Needed: 100,000 a year of a lower cover for the camera mount of a small quadcopter. It keeps the tilting camera and its servo in place, and covers their gears.

Datum: ground under the craft's middle; y rearward, z up.

1. The mount above ends at z = 14.2, with walls 1.1 mm thick. Its two cheeks span x = 11.7 to 16.8 on each side, its rear wall is at y = -30.8. The cheeks begin at y = -63.1, the servo's box between them at y = -47.6. Round steps on the cheeks' outer sides, about the trunnions' axis, reach x = 17.8 at 6.9 mm radius and x = 18.7 at 4.9 mm; the cap completes them.
2. It has 1.7 mm holes at (±14.3, -33.3), and bosses for 1.4 mm screws at (±8, -35) that end at z = 15.4.
3. The camera's trunnions, 4.6 mm across, lie on the seam at y = -55.
4. Gears 13.2 mm across the tips, x from 13.15 to 15.35, turn about y = -55, z = 14.2 and about y = -43.09, z = 16.0. They push with 2 N.
5. The servo's underside is at z = 12.9, its body 6.2 mm wide along y about the second axis, and x from -3.4 to 10.6. Two ribs in the mount grip its sides from z = 14.7 to 23.6, with 0.03 mm of play on each.
6. Stay 5 mm above the ground, and leave the camera free to look down.

The cap closes half-round seats and wraps two gears, so its shape follows them. It is moulded in ABS and parts at z = 14.2, where the 4.7 mm trunnion seats are half open.

Seen from the side, its outline is an arc of 8.1 mm radius about each gear axis, joined by a line. That is the gear's 6.6 mm tip radius, 0.4 mm of air and a 1.1 mm wall. The lowest point is 6.1 mm above the ground. Between the cheeks the front is open for the camera. Behind the gears the floor rises to z = 12.6.

Two ribs carry the servo's underside at z = 12.9, so it cannot drop. They hold its sides with 0.03 mm of play on each, but their straight flanks are only 0.8 mm high and alone would not stop it tipping: over that height its diagonal is 6.25 mm, and the slot is 6.26 mm wide. With the mount's ribs the grip is 10.7 mm high, and the lean 0.3°.

Behind the servo the ribs run 3.0 mm back, so that the one at x = 8.6 joins the screw tower there. Were they 0.6 mm shorter, it would end 0.14 mm short of the tower. The slit would be 2.5 mm deep, and mould steel that thin would soon break. This goes for the cap alone: the mount's ribs end 0.6 mm sooner and must stay so, or one would strike the tower where it rises past z = 14.2, and the cap would not close.

Two 1.6 mm pegs enter the holes in the mount before the screws start. The screw towers rise to z = 15.4 and meet the bosses there. Counterbores from below sink the heads to z = 14.2 and leave 1.2 mm under each.

The part in build123d (millimetres):

```python
"""Bracket cap. Lower half: it closes the trunnions' seats and carries the servo."""

import math
from build123d import *

THIN = 1.1
DRAFT = 1.0
PIN_DRAFT = 0.6
THIN_R = 0.5
SMALL_HOLE = 1.7
SMALL_SINK = 3.0
FLOOR_Z = 24.5
PEG_D = 1.6
PEG_L = 1.6
TILT_Y = -55.0
TILT_Z = 14.2
HEAD_BACK = 6.7
TRUNNION_D = 4.6
TRUNNION_PLAY = 0.1
CHEEK_X0, CHEEK_X1, CHEEK_R = 11.7, 16.8, 8.1
CHEEK_DISCS = [(6.9, 17.8), (4.9, 18.7)]  # radius, x
BRACKET_BACK_Y, BRACKET_HEEL_Z = -30.8, 12.6
GEAR_MODULE = 0.6
GEAR_TEETH = 20
GEAR_X = 13.15
SERVO_RISE = 1.8
SERVO_Y, SERVO_Z = TILT_Y + math.sqrt((GEAR_MODULE * GEAR_TEETH + 0.05) ** 2 - SERVO_RISE ** 2), TILT_Z + SERVO_RISE
SERVO_W = 6.2
CRADLE_X, CRADLE_PLAY, CRADLE_BACK = (2.6, 8.6), 0.03, 3.0  # one rib runs into a screw tower; the mount's ribs end 0.6 sooner
CAP_PEGS = [(-14.3, -33.3), (14.3, -33.3)]
CAP_SCREWS = [(-8.0, -35.0), (8.0, -35.0)]
CUT = Mode.SUBTRACT


def polar(radius, angle):
    return radius * math.cos(math.radians(angle)), radius * math.sin(math.radians(angle))


def slope(angle):
    return math.tan(math.radians(angle))


def block(x0, x1, y0, y1, z0, z1):
    return Solid.make_box(x1 - x0, y1 - y0, z1 - z0, Plane((x0, y0, z0)))


def outline(points, radius=0.0):
    """A flat polygon, its corners rounded."""
    face = Face(Wire.make_polygon(points))
    face = face.fillet_2d(radius, face.vertices()) if radius else face
    return face if face.normal_at().Z > 0 else -face


def oblong(x0, x1, y0, y1, radius=0.0):
    return outline([(x0, y0), (x1, y0), (x1, y1), (x0, y1)], radius)


def prism(face, z0, z1, draft=0.0, plane=Plane.XY):
    """The face as it is at z0, drawn to z1; it narrows by the draft on the way."""
    way = plane.z_dir * math.copysign(1, z1 - z0)
    solid = Solid.extrude(plane.offset(z0) * face, way * abs(z1 - z0))
    walls = [f for f in solid.faces() if abs(f.normal_at().dot(way)) < 0.5]
    return solid.draft(walls, Plane(plane.offset(z0).origin, z_dir=way), draft) if draft else solid


def rib(x0, x1, y0, y1, z0, z1, draft=PIN_DRAFT):
    return prism(oblong(x0, x1, y0, y1), z0, z1, draft)


def inside_corners(part, *zones):
    """The part's hollow edges whose middles lie in one of these blocks."""
    boxes, normals = [zone.bounding_box() for zone in zones], {}
    for face in part.faces():
        for edge in face.edges():
            if any(all(low < v < high for low, v, high in zip(box.min, edge @ 0.5, box.max)) for box in boxes):
                normals.setdefault(edge, []).append(face.normal_at(edge @ 0.5))
    sharp = {edge: n[0] - n[-1] for edge, n in normals.items() if n[0].dot(n[-1]) < 0.9}
    return ShapeList(edge for edge, into in sharp.items() if part.is_inside(edge @ 0.5 + into * 0.05))


def pins(spots, d, z0, z1, draft=PIN_DRAFT, plane=Plane.XY):
    """Bosses or core pins, d across at z0, which narrow toward z1."""
    length, way = abs(z1 - z0), plane.z_dir * math.copysign(1, z1 - z0)
    feet = [Plane(plane.from_local_coords((x, y, z0)), z_dir=way) for x, y in spots]
    return [
        Solid.make_cone(d / 2, d / 2 - length * slope(draft), length, foot) if draft else Solid.make_cylinder(d / 2, length, foot)
        for foot in feet
    ]


def pegs(spots, z0, z1, d=PEG_D):
    """Locating pegs with a lead-in at their tip, z1."""
    neck = z1 - math.copysign(0.4, z1 - z0)
    return pins(spots, d, z0, neck, 0) + pins(spots, d, neck, z1, 35)


def both(shape):
    return [shape, shape.mirror(Plane.YZ)]


SIDE = Plane.YZ


def flipped(run):
    return [(-x, z) for x, z in reversed(run)]


SERVO_Z0 = SERVO_Z - SERVO_W / 2


def bracket_body(side, inset):
    """The bracket (1) or its cap (-1): two cheeks and the servo's box behind them, from a little past their seam."""
    back_y, past = BRACKET_BACK_Y - inset, TILT_Z - side * (1 + inset)
    front_y, box_y = TILT_Y - CHEEK_R + inset, TILT_Y + HEAD_BACK + 0.7 + inset
    plan = [
        (CHEEK_X0 + inset, front_y), (CHEEK_X1 - inset, front_y), (CHEEK_X1 - inset, back_y), (-CHEEK_X1 + inset, back_y),
        (-CHEEK_X1 + inset, front_y), (-CHEEK_X0 - inset, front_y), (-CHEEK_X0 - inset, box_y), (CHEEK_X0 + inset, box_y),
    ]
    if side > 0:
        body = prism(outline(plan), past, FLOOR_Z - inset, PIN_DRAFT)
    else:
        plan = [(x, y - 1 if y == front_y else y) for x, y in plan]
        radius, wheel = CHEEK_R - inset, lambda a: Vector(SERVO_Y, SERVO_Z) + Vector(*polar(CHEEK_R - inset, a))
        cheek = lambda a: Vector(TILT_Y, TILT_Z) + Vector(*polar(radius, a))
        heel = Vector(wheel(325).X + 0.4 * inset + 1.2, BRACKET_HEEL_Z + inset)
        rest = Wire.make_polygon(
            [wheel(325), heel, (back_y + 1, heel.Y + 0.2), (back_y + 1, past + 1), (front_y - 0.1, past + 1), cheek(180)], close=False,
        )
        profile = Face(Wire([
            Edge.make_three_point_arc(cheek(180), cheek(230), cheek(278)), Edge.make_line(cheek(278), wheel(278)),
            Edge.make_three_point_arc(wheel(278), wheel(300), wheel(325)), *rest.edges(),
        ]))
        body = prism(outline(plan), past, 0, PIN_DRAFT) & prism(profile, -20, 20, plane=SIDE)
    discs = []
    for r, x in CHEEK_DISCS:
        disc = pins([(TILT_Y, TILT_Z)], 2 * (r - inset), CHEEK_X1 - 1.8, x + 1, 0, SIDE)[0]
        discs += both(disc & rib(-x + inset, x - inset, -70, -40, past, TILT_Z + side * 9, DRAFT))
    return body.fuse(*discs)


def trunnion_seats():
    return pins([(TILT_Y, TILT_Z)], TRUNNION_D + TRUNNION_PLAY, -GEAR_X - 0.1, GEAR_X + 0.1, 0, SIDE)


def cradle(z0, z1):
    """Two ribs, from their root at z0 to the seam at z1, and a slot with a lead-in in which they grip the servo."""
    half, way = SERVO_W / 2 + CRADLE_PLAY, math.copysign(1, z0 - z1)
    floor = SERVO_Z0 if way < 0 else z0 + 1
    side = [(half, floor), (half, z1 + 0.5 * way), (half + 0.25, z1), (half + 0.25, z1 - way)]
    slot = prism(Pos(SERVO_Y, 0) * outline(side + flipped(side)), -20, 20, plane=SIDE)
    return [rib(x - 0.6, x + 0.6, SERVO_Y - half - 0.8, SERVO_Y + half + CRADLE_BACK, z0, z1) - slot for x in CRADLE_X]


with BuildPart() as cap:
    add(bracket_body(-1, 0) & block(-30, 30, -80, 0, 0, TILT_Z))
    add([bracket_body(-1, THIN), *trunnion_seats()], mode=CUT)
    cheeks = both(block(CHEEK_X0 + 1, CHEEK_X1 - 1, -70, SERVO_Y + CHEEK_R, 0, TILT_Z - 1))
    fillet(inside_corners(cap.part, *cheeks, block(-1, 1, TILT_Y, BRACKET_BACK_Y, 0, TILT_Z - 1)), THIN_R)
    # The servo's cradle, pegs and screw towers
    add([one & bracket_body(-1, THIN / 2) for one in cradle(6, TILT_Z)])
    add(pegs(CAP_PEGS, BRACKET_HEEL_Z + THIN / 2, TILT_Z + PEG_L))
    add([
        tower - (block(-30, 30, -50, 0, 0, TILT_Z - 0.6) - bracket_body(-1, THIN / 2))
        for tower in pins(CAP_SCREWS, SMALL_SINK + 2, 9, TILT_Z + 1.2)
    ])
    add(pins(CAP_SCREWS, SMALL_SINK + 0.1, 9, TILT_Z) + pins(CAP_SCREWS, SMALL_HOLE, TILT_Z, TILT_Z + 2, 0), mode=CUT)

result = cap.part
```
